On the flat outer wall of a clear polycarbonate underwater case, a round button with a magnet must slide 40 mm in a straight line, stop at both ends, stay where it is put and never fall out. Taking the wall as datum, the button's flange (22 mm across, 2 mm thick) runs 0.2 mm off it; above the flange the body is 18 mm across and ends 16.2 mm up, with an O-ring of 2 mm cord, 19.2 mm across, centred at 5.7 mm. A gloved thumb needs at least 5 mm of button to push on, the wall bows slightly at 50 m depth, the space on the wall is 80 x 40 mm, and 20 are needed a year.

I mill the guide from polycarbonate, the wall's own material, and bond it on with an elastic adhesive that follows the wall as it bows. It is 72 x 32 x 9 mm, which leaves 7 mm of button for the thumb.

- **Hold:** the slot is 18.4 mm wide and squeezes the O-ring by 20 percent, so friction keeps the setting.
- **Capture:** a pocket against the wall, 22.8 mm wide and 2.4 mm deep, traps the flange.
- **Stops:** the pocket is 62 mm long, which gives the 22 mm flange its 40 mm. The slot is 59.8 mm long, so the O-ring stays 0.3 mm clear of its ends and never takes the stop.
- **Assembly:** the button enters from the pocket's side. A 20 degree lead-in, 2 mm long and 19.85 mm wide at its mouth, closes the ring gently and is rounded into the slot.

The model, in CadQuery:

```python
"""Switch guide."""

from math import radians, tan
import cadquery as cq

SWITCH_TRAVEL = 40
GUIDE_W, GUIDE_T, GUIDE_EDGE, GUIDE_SLOT, GUIDE_POCKET = 32, 9, 1, 18.4, (22.8, 2.4)
GUIDE_LEAD, GUIDE_LEAD_ANGLE, GUIDE_BLEND = 2, 20, 2  # lead-in to ISO 3601-2, rounded into the slot; its mouth is 0.65 wider than the O-ring
GUIDE_OVERRUN = 0.7  # the slot runs on so far past each end of the travel
BUTTON_FLANGE = (22, 2)
GUIDE_POCKET_L, GUIDE_SLOT_L = SWITCH_TRAVEL + BUTTON_FLANGE[0], SWITCH_TRAVEL + GUIDE_SLOT + 2 * GUIDE_OVERRUN

flare, throat = GUIDE_LEAD * tan(radians(GUIDE_LEAD_ANGLE)), GUIDE_POCKET[1] + GUIDE_LEAD
guide = (
    cq.Workplane("XY")
    .slot2D(SWITCH_TRAVEL + GUIDE_W, GUIDE_W)
    .extrude(GUIDE_T)
    .faces(">Z")
    .chamfer(GUIDE_EDGE)
)
pocket = cq.Workplane("XY").slot2D(GUIDE_POCKET_L, GUIDE_POCKET[0]).extrude(GUIDE_POCKET[1])
# lead-in for the O-ring
lead = (
    cq.Workplane("XY", origin=(0, 0, GUIDE_POCKET[1]))
    .slot2D(GUIDE_SLOT_L + 2 * flare, GUIDE_SLOT + 2 * flare)
    .extrude(GUIDE_LEAD, taper=GUIDE_LEAD_ANGLE)
)
slot = (
    cq.Workplane("XY", origin=(0, 0, throat))
    .slot2D(GUIDE_SLOT_L, GUIDE_SLOT)
    .extrude(GUIDE_T - throat)
)
guide = guide.cut(pocket).cut(lead).cut(slot)
guide = guide.edges().filter(lambda e: abs(e.Center().z - throat) < 0.1).fillet(GUIDE_BLEND)

result = guide
```
